- Steadies the left front leg of a drone's landing gear against the upright wall of its battery bay.
- Datum: the point on the wall, level with the stud, where the plane of the leg boss's rear face meets it.
- Wall: an M5 stud stands square to it, 18 mm behind the datum, and takes a lock nut 8 mm across flats.
- Leg: the boss's flat rear face takes an M5 bolt, running fore and aft, 115 mm below the datum and 77 mm out from the wall.
- Load: 120 kg on four legs that lean 14°. In a landing at three times the standing load, one leg pushes outward with 220 N.
- Outdoors, wet. 120 needed a year.

The two seats stand at right angles to each other, so one strip with one bend joins them. I choose 5052-H32, which bends without cracking, 3 mm thick with an inner radius of 3 mm. It is laser-cut, bent and anodised.

The strip is 16 mm wide. The foot runs 26 mm along the wall with a 5.5 mm hole for the stud, and the flat leg runs down and out to a round eye at the boss.

The foot is the weak place, because the pull is offset from the stud. The strip slants, so 220 N outward brings about 330 N downward with it. From the nut's edge to the middle of the leg is 12.5 mm, so 220 × 12.5 / 24 mm³ + 330 × 12.5 / 128 mm³ = 147 MPa, against a yield of about 190. A harder landing would bend the foot first, and that is a cheap piece to replace.

The part in build123d (millimetres):

```python
"""Left brace. The origin is the brief's datum; x points forward, y up and z into the wall."""

import math
from build123d import *

def sin(angle):
    return math.sin(math.radians(angle))


def cos(angle):
    return math.cos(math.radians(angle))


def tan(angle):
    return math.tan(math.radians(angle))


CLEAR = {3: 3.4, 4: 4.5, 5: 5.5, 6: 6.6}  # clearance holes
BAY_Y = 158
TUBE_D = 20
SKID_Y, SKID_LEAN, SKID_R, RUNNER_HALF = 350, 14, 40, 287
TOE_SLOPE = 22
KNEE_V = 121
LEG_RAKE = 8
SKID_APEX = RUNNER_HALF + SKID_R / tan(TOE_SLOPE / 2)
KNEE_U = SKID_APEX - KNEE_V / tan(TOE_SLOPE)


def leg_v(z):
    return (z - TUBE_D / 2) / cos(SKID_LEAN)


def leg(z):
    """The middle of the leg on the +x, +y side at that height."""
    return Vector(KNEE_U - (leg_v(z) - KNEE_V) * tan(LEG_RAKE), SKID_Y - leg_v(z) * sin(SKID_LEAN), z)


BOSS_Z = 470
BRACE_T, BRACE_R, BRACE_W, BRACE_FOOT, BRACE_Z, BRACE_SCREW = 3, 3, 16, 26, 585, 18  # on the front legs


def aim(at, way):
    """A place whose z points that way: a screw's head, a nut's crown."""
    return Location(Plane(at, z_dir=way))


def section(points):
    """Half the section of a round piece: (diameter, z) all round."""
    return Plane.XZ * Face(Wire.make_polygon([(d / 2, z) for d, z in points]))


def circles(d, spots):
    return Sketch([Face(Wire.make_circle(d / 2, Plane((x, y, 0)))) for x, y in spots])


def drill(d, depth, at, way, point=False):
    """What a drill takes from a point of the surface inward."""
    tip = [(0, depth + 0.3 * d)] if point else [(0, depth)]
    return aim(at, way) * Solid.revolve(section([(0, 0), (d, 0), (d, depth), *tip]), 360, Axis.Z)


def folded(points, thickness, radius):
    """The section of bent sheet round its middle line."""
    return trace(FilletPolyline(*points, radius=radius + thickness / 2, mode=Mode.PRIVATE), line_width=thickness, mode=Mode.PRIVATE)


def brace_leg():
    """A brace's flat leg as (y, z) from the middle of its foot's sole: the eye, and where it bends away."""
    return (BRACE_Z - BOSS_Z, BAY_Y - leg(BOSS_Z).Y), (0, -BRACE_T - BRACE_R - BRACE_W / 2)


hand = -1

eye, knee = [(hand * y, z) for y, z in brace_leg()]
bend = folded([(-BRACE_FOOT, -BRACE_T / 2), (-BRACE_T / 2, -BRACE_T / 2), (-BRACE_T / 2, knee[1])], BRACE_T, BRACE_R)
with BuildPart() as strut:
    extrude(Plane.XZ * bend, amount=BRACE_W / 2, both=True)
    with BuildSketch(Plane.YZ):
        SlotCenterPoint(((eye[0] + knee[0]) / 2, (eye[1] + knee[1]) / 2), eye, BRACE_W)
        add(circles(CLEAR[5], [eye]), mode=Mode.SUBTRACT)
    extrude(amount=-BRACE_T)
    add(drill(CLEAR[5], BRACE_T, (-BRACE_SCREW, 0, 0), (0, 0, -1)), mode=Mode.SUBTRACT)

result = strut.part
```
